Design the tyre for the driven rear wheels of a 190 g toy vehicle that steers by skidding on hard indoor floors. The axle runs 15 mm above the floor. The rim's seat is 13 mm long and tapers from 18.7 mm across at its inner end to 18.4 at the outer; a flange 20.8 mm across stands at the inner end. A fender lies 17.8 mm ahead of the axle, and the vehicle's width limit lies 19.5 mm outside the flange. Grip should allow about 14 mN m a wheel. The tyre is fitted by hand and must stay on without glue. The factory needs 400,000 a year.

Grip and a stretch fit call for a soft material, and TPE moulds on ordinary presses without curing. The axle's height sets the diameter at 30 mm, which leaves 2.8 mm to the fender. I make it 13.5 mm wide.

A solid ring would be almost 6 mm thick, slow to cool and stiff. I hollow it from the bore instead, leaving 2.4 mm in tread and sides, which saves about a third of the material. The section is then a U with two beads that sit on the rim.

The beads are 0.25 mm under the rim's radius, a stretch of about 2.7%, and follow its taper. The flange stops the tyre on the inner side. Outer edges are rounded to 2.2 mm. The hollow is an undercut, but the material is soft enough to be blown off its core once the outer steel has drawn away.

The part in FreeCAD (millimetres):

```python
"""Tyre, laid on its side: z runs outward along the axle, from the face that meets the rim's flange."""

import math
import FreeCAD as App
import Part
from FreeCAD import Vector

TYRE_D = 30
TYRE_W = 13.5
TYRE_EDGE = 2.2
TYRE_WALL, TYRE_STRETCH = 2.4, 0.25       # it is hollow, and its beads are this much under the rim's radius
RIM_D = 18.4
RIB_DRAFT = 0.6


def tan(degrees):
    return math.tan(math.radians(degrees))


def rim_seat(z):
    return RIM_D / 2 + (TYRE_W - z) * tan(RIB_DRAFT)


def circles(shape):
    return [e for e in shape.Edges if isinstance(e.Curve, Part.Circle)]


tyre = Part.makeCylinder(TYRE_D / 2, TYRE_W)
tyre = tyre.cut(Part.makeCone(rim_seat(0) - TYRE_STRETCH, rim_seat(TYRE_W) - TYRE_STRETCH, TYRE_W))
tyre = tyre.makeFillet(0.5, [e for e in circles(tyre) if e.Curve.Radius < RIM_D / 2])
tyre = tyre.makeFillet(TYRE_EDGE, [e for e in circles(tyre) if e.Curve.Radius > TYRE_D / 2 - 0.01])

hollow = Part.makeCylinder(TYRE_D / 2 - TYRE_WALL, TYRE_W - 2 * TYRE_WALL, Vector(0, 0, TYRE_WALL))
hollow = hollow.makeFillet(2, circles(hollow))
tyre = tyre.cut(hollow)

result = tyre
Part.show(result)
```
